In a cylinder's slider, an acetal guide strip must be pressed evenly onto its rail to take out play. Four M3 set screws supply the push, from above, at 8 and 24 mm either side of the slider's middle. Their tips must not touch the plastic. Design what goes between.

The strip's upper face slopes at 15° across the slider, falling outward, and is as long as the slider, 74 mm, less 0.3 mm at each end. The pocket above it is 5.8 mm wide. From the strip to the pocket's roof there are 3 mm on the inner side and 4.5 mm on the outer. Covers close both ends of the slider; the part is pushed in lengthwise past the strip before the second one goes on. Towards the slider each cover is hollow, 5.2 mm deep, above a rim that reaches 0.75 mm over the strip's upper face. It stays in a dusty shop for years and is readjusted now and then. 3,000 a year.

Screw tips would dent plastic and press it only at four spots, so the part is a stiff steel bar that bridges the 16 mm between them. Bright S235 flat bar of 6 x 4 mm is near the size already. It is sawn, one edge is milled to bring the width down to 5.4 mm, one face is milled to the slope in tilted jaws, and it is zinc plated against rust.

The 15° face lies flat on the strip, while the top stays square to the screws. The bar is 5.4 mm wide, 0.2 mm clear on each side, so it moves down freely. It is 2.4 mm high on the inner side and 3.9 mm on the outer, which leaves about 0.6 mm under the pocket's roof for backing off.

At 73.4 mm it covers the whole strip, and the end covers can keep it in place without a fastener, but not by their rims alone once it is backed off. It can then rise 0.6 mm, which leaves less than 0.2 mm of its chamfered edge behind a cover's 0.75 mm rim, and a cover can sit 0.2 mm low, as its 3.4 mm holes are that much clear round their M3 screws. Past such a cover's rim the bar could slip about 5 mm into the hollow, and land on the rim when the screws are tightened. So the covers' designer is asked for a rib in the hollow at the bar's end, 1.2 mm thick, flush with the rim and reaching 2 mm above the strip. Each cover needs one on both sides, as the same cover is turned round for the slider's other end. At worst the rib then still stops 2 - 0.6 - 0.2 - 0.5 = 0.7 mm of the bar's flat end, above the chamfer. The covers' model still lacks these ribs, and no cover should be made without them. The ends of the sloped face have 0.5 mm chamfers, so that they don't dig into the strip when the bar is pushed in.

The part in FreeCAD (millimetres):

```python
"""Wedge bar. Set screws push it onto one guide strip's upper flank, which draws both strips onto their rails."""

from math import cos, radians, tan
import FreeCAD as App
import Part
from FreeCAD import Vector

RAIL_Y = 19.5
RAIL_Z = (12.4, 14.5)
UPPER_FLANK = 15
LEAD = 0.5
SLIDER_L = 74
GUIDE_T = 1.5
GUIDE_PLAY = 0.05
GUIDE_TIP_GAP = 0.5
GUIDE_END_GAP = 0.3
WEDGE_W = 5.4
WEDGE_TOP = 19.5
WEDGE_GAP = 0.2
GUIDE_BACK = RAIL_Y + GUIDE_TIP_GAP + GUIDE_T
GUIDE_L = SLIDER_L - 2 * GUIDE_END_GAP
WEDGE_Y = -(GUIDE_BACK - WEDGE_GAP - WEDGE_W / 2)


def upper_flank(y, gap=0):
    """The point at y that lies gap off the rail's upper flank."""
    return y, RAIL_Z[1] + (RAIL_Y - y) * tan(radians(UPPER_FLANK)) + gap / cos(radians(UPPER_FLANK))


def wedge_outline():
    near, far, bed = -WEDGE_Y - WEDGE_W / 2, -WEDGE_Y + WEDGE_W / 2, GUIDE_PLAY + GUIDE_T
    return [upper_flank(near, bed), upper_flank(far, bed), (far, WEDGE_TOP), (near, WEDGE_TOP)]


points = [Vector(-GUIDE_L / 2, y, z) for y, z in wedge_outline()]
bar = Part.Face(Part.makePolygon(points + points[:1])).extrude(Vector(GUIDE_L, 0, 0))

# The sloped bottom's two end edges
ends = [e for e in bar.Edges if e.BoundBox.YLength > WEDGE_W / 2 and e.CenterOfMass.z < WEDGE_TOP - 1]
bar = bar.makeChamfer(LEAD, ends)

result = bar
Part.show(result)
```
